Two of these on a cleaning robot's underside take 20 V and 1 A from sprung dock contacts that press up from below. Each lies on the flat lower face of a plastic carrier, 27 mm wide and 17.6 mm long. From the pad's centre, the carrier's rear edge is hollowed to a radius of 8.9 mm about a point 15.7 mm behind. Two slots of 4.1 × 0.5 mm pass through its 2.2 mm floor, centred 5.5 mm to either side and 6.75 mm ahead; a lead is soldered behind them. At the lower face each slot opens into a recess of 4.4 × 1.4 mm, 0.6 mm deep and centred 6.45 mm ahead, which leaves room for a bend. The robot docks daily, on wet and dusty floors, and 600,000 pads are needed a year.

The pad has to conduct, take a bend and accept solder. Brass C260 does all three, and nickel plating keeps the wiped face from tarnishing in mop water.

The face is 21 × 11.5 mm, so the dock's contacts find it although the robot parks a little askew. Its rear edge has a hollow of 13.5 mm radius that follows the carrier's.

Two legs, each 4 mm wide, bend up from the front edge with an inner radius of 0.5 mm, a little more than the 0.4 mm thickness, so the brass doesn't crack. They stand 6.5 mm high. Past the pad's thickness and the carrier's floor, 3.9 mm is left for the solder joint. The legs also place the pad, and adhesive holds its face down.

A progressive tool pierces, trims, bends both legs in one stroke and cuts off.

The model, in CadQuery:

```python
"""Charging pad."""

import cadquery as cq

SIDES = (1, -1)  # right, left
PAD_SIZE = (21, 11.5)
PAD_THICK = 0.4
PAD_LEG = (4, 6.5, 0.5)  # width, height and inner radius of a pad's two legs

wide, high, bend = PAD_LEG
edge = PAD_SIZE[1] / 2

pad = (
    cq.Workplane("XY")
    .box(*PAD_SIZE, PAD_THICK, centered=(True, True, False))
    .edges("|Z")
    .fillet(1.5)
    .cut(cq.Workplane("XY").center(0, -edge - 9.8).circle(27 / 2).extrude(PAD_THICK))
)

start = edge + 0.3
for side in SIDES:
    leg = (
        cq.Workplane("YZ", origin=(side * 3.5, 0, 0))
        .moveTo(edge - 1, 0)
        .lineTo(start, 0)
        .tangentArcPoint((start + bend + PAD_THICK, bend + PAD_THICK), relative=False)
        .lineTo(start + bend + PAD_THICK, high)
        .lineTo(start + bend, high)
        .lineTo(start + bend, PAD_THICK + bend)
        .tangentArcPoint((start, PAD_THICK), relative=False)
        .lineTo(edge - 1, PAD_THICK)
        .close()
        .extrude(side * wide)
    )
    pad = pad.union(leg)

result = pad
```
